A gripper's pad floats on four spring-loaded rods, so that it can meet cartons of uneven height. Something on each rod has to end that travel before the spring is crushed.

- Rod: ground shafting, 16 mm, too hard to drill across.
- Spring: round the rod, 22 mm inside, must move freely.
- Pad plate and bushing face: 64 mm apart at rest. The pad may rise 20 mm and no more.
- The piece rests on the pad plate and stops against the bushing, a sealed linear ball bushing LMK16LUU. Next to the rod this has its seal and ball cage; only the shell round them, 28 mm outside, and its 48 mm flange are solid steel.
- Load: up to 0.8 kN along the rod if the robot presses down hard.
- It must not slide or rattle on the rod.
- Indoors, dusty. 1,200 a year.

A plain sleeve inside the spring does this, under a 3 mm washer: 64 − 3 − 20 = 41 mm long, and it stops the pad by its length alone. No clamp screw would fit under the spring, and the rod can't be drilled, so the sleeve is bonded. A bore of 16.1 mm leaves room for the adhesive.

Outside it is 21 mm, half a millimetre clear of the spring all round. Inside its chamfers the end face is then 108 mm². The washer's 17 mm hole leaves 100 mm² of that in contact, and 0.8 kN presses there with 8 MPa. Aluminium 6061 takes that without marking and is light on a moving pad. The push goes straight into the pad plate, so the bond only keeps the sleeve from rattling.

At the bushing the sleeve can't do without that washer: its flat end reaches only 20.4 mm across, so alone it would miss the steel shell and drive 0.8 kN into the seal and ball cage. I ask the gripper's designer for a plain M16 steel washer (ISO 7089), 17 mm inside, 30 mm outside and 3 mm thick, between the bushing and the spring on each rod. It carries the push to the shell. It can't pass over the sleeve, so it goes on from the rod's upper end, before the rod enters the bushing. The spring then has 61 mm at rest and 41 mm at the stop.

I turn it from bar in one short cycle. All corners are broken 0.3 mm, so that the outer ones don't catch the spring's coils.

The part in build123d (millimetres):

```python
"""Guide collar."""

import math
from typing import NamedTuple
from build123d import *

STOCK = 3  # left on cast faces that are machined
LEAD = 0.8  # chamfer at the mouth of a seat
EDGE = 0.5  # break on a cut edge that a hand meets
DRILL_POINT = 140


class Thread(NamedTuple):
    pitch: float
    clearance: float
    head: float
    key: float


M = {3: Thread(0.5, 3.4, 5.5, 2.5), 4: Thread(0.7, 4.5, 7, 3), 5: Thread(0.8, 5.5, 8.5, 4), 6: Thread(1, 6.6, 10, 5),
     8: Thread(1.25, 9, 13, 6), 10: Thread(1.5, 11, 16, 8), 12: Thread(1.75, 13.5, 18, 10), 16: Thread(2, 18, 24, 14)}
GUIDE_D, GUIDE_COLLAR, FLOAT = 16, 21, 20
SPRING_L = 64  # from the pad plate to the bushing, at rest
STOP_WASHER_T = 3  # steel, 17 x 30, between bushing and spring; it carries the stop's push to the bushing's shell


def belt(circles):
    """The outline of a belt laid anticlockwise round circles (x, y, r); a negative r bends it inward."""
    runs = []
    for (x0, y0, r0), (x1, y1, r1) in zip(circles, circles[1:] + circles[:1]):
        way = math.atan2(y1 - y0, x1 - x0) - math.asin((r1 - r0) / math.hypot(x1 - x0, y1 - y0))
        right = Vector(math.sin(way), -math.cos(way))
        runs.append((Vector(x0, y0) + right * r0, Vector(x1, y1) + right * r1))
    with BuildSketch() as outline:
        with BuildLine():
            for (a, b), (c, _) in zip(runs, runs[1:] + runs[:1]):
                Line(a, b)
                TangentArc(b, c, tangent=b - a)
        make_face()
    return outline.face()


def pad(w, h, r, x=0, y=0):
    return belt([(x + i * (w / 2 - r), y + j * (h / 2 - r), r) for i, j in ((1, 1), (-1, 1), (-1, -1), (1, -1))])


def arc_slot(r, first, last, width, centre=(0, 0)):
    with BuildSketch() as slot:
        with BuildLine(mode=Mode.PRIVATE) as line:
            CenterArc(centre, r, first, last - first)
        SlotArc(line.edge(), width)
    return slot.face()


def turned(*profile):
    """A body of revolution about z from (diameter, z) or (diameter, z, corner radius) points."""
    with BuildPart() as body:
        with BuildSketch(Plane.XZ) as section:
            Polygon(*[(p[0] / 2, p[1]) for p in profile], align=None)
            for d, z, r in (p for p in profile if len(p) == 3):
                fillet(section.vertices().sort_by_distance((d / 2, z))[0], r)
        revolve()
    return body.part


def stepped(start, outside, inside=(), edge=LEAD):
    """The section of a turned piece from (diameter, up to z) steps; its outside corners are chamfered."""
    def run(steps):
        return [Vector(d / 2, z) for (d, top), bottom in zip(steps, [start] + [z for _, z in steps]) for z in (bottom, top)]

    points, section = run(outside) + run(inside or [(0, outside[-1][1])])[::-1], []
    for a, b, c in zip(points[-1:] + points, points, points[1:] + points[:1]):
        size = min(edge, (b - a).length / 4, (c - b).length / 4)
        convex = b.X and size > 0.05 and (b - a).cross(c - b).Z > 0
        section += [b + (a - b).normalized() * size, b + (c - b).normalized() * size] if convex else [b]
    return [(round(2 * p.X, 3), round(p.Y, 3)) for p in section]


def tap_drill(m):
    return round((m - M[m].pitch) * 10 + 0.01) / 10


def edge_break(cut):
    """The groove that a chamfer mill's point runs along a rim or an edge."""
    def vee(at):
        return (at - 2 * EDGE, EDGE), (at + 2 * EDGE, -3 * EDGE), (at + 6 * EDGE, EDGE)

    with BuildPart() as chip:
        if cut.how == "edge":
            with BuildSketch(Plane.YZ):
                Polygon(*vee(-4 * EDGE), align=None)
            extrude(amount=cut.size / 2, both=True)
        elif isinstance(cut.size, tuple):
            with BuildSketch(Plane.XZ) as section:
                Polygon(*vee(cut.size[0] / 2), align=None)
            sweep(section.sketch, pad(*cut.size, cut.corner).outer_wire())
        else:
            with BuildSketch(Plane.XZ.rotated((0, 0, -cut.span / 2))) as section:
                Polygon(*vee(cut.size / 2), align=None)
            revolve(section.sketch, revolution_arc=cut.span)
    return chip.part


def cutter_shape(cut):
    d, top = cut.size, cut.above
    if cut.how in ("rim", "edge"):
        return edge_break(cut)
    if isinstance(d, tuple):
        return Solid.extrude(pad(*d, cut.corner).moved(Pos(0, 0, -cut.depth)), (0, 0, cut.depth + top))
    if cut.how == "slot":
        return Solid.extrude(arc_slot(*cut.arc, d), (0, 0, -cut.depth))
    if cut.how == "spigot":
        return turned((d - 2 * LEAD, 0), (d, -LEAD), (d, -cut.depth), (d + 4 * STOCK, -cut.depth), (d + 4 * STOCK, 0))
    wall = [(d, top), (d, -cut.depth), (0, -cut.depth - cut.point)]
    if cut.how == "lead":
        wall = [(d + 2 * LEAD, 0), (d, -LEAD), (0, -LEAD)]
    elif cut.how == "seat":
        wall[:1] = [(d + 2 * LEAD, 0), (d, -LEAD)]
    elif cut.how in ("tap", "ream") and not cut.through:
        pilot, run_out = (tap_drill(d), 3 * M[d].pitch) if cut.how == "tap" else (d - 0.1, 2)
        point = pilot / 2 / math.tan(math.radians(DRILL_POINT / 2))
        wall[2:] = [(pilot, -cut.depth), (pilot, -cut.depth - run_out), (0, -cut.depth - run_out - point)]
    return turned((0, wall[0][1]), *wall)


def machine(cuts):
    """Takes the listed features off the part that is being built."""
    add([shape.moved(place) for cut in cuts for shape in [cutter_shape(cut)] for place in cut.at], mode=Mode.SUBTRACT)


COLLAR_L = SPRING_L - STOP_WASHER_T - FLOAT
COLLAR_SECTION = stepped(0, [(GUIDE_COLLAR, COLLAR_L)], [(GUIDE_D + 0.1, COLLAR_L)], 0.3)
section = COLLAR_SECTION
cuts = ()

with BuildPart() as piece:
    add(turned(*section))
    if cuts:
        machine(cuts)

result = piece.part
```
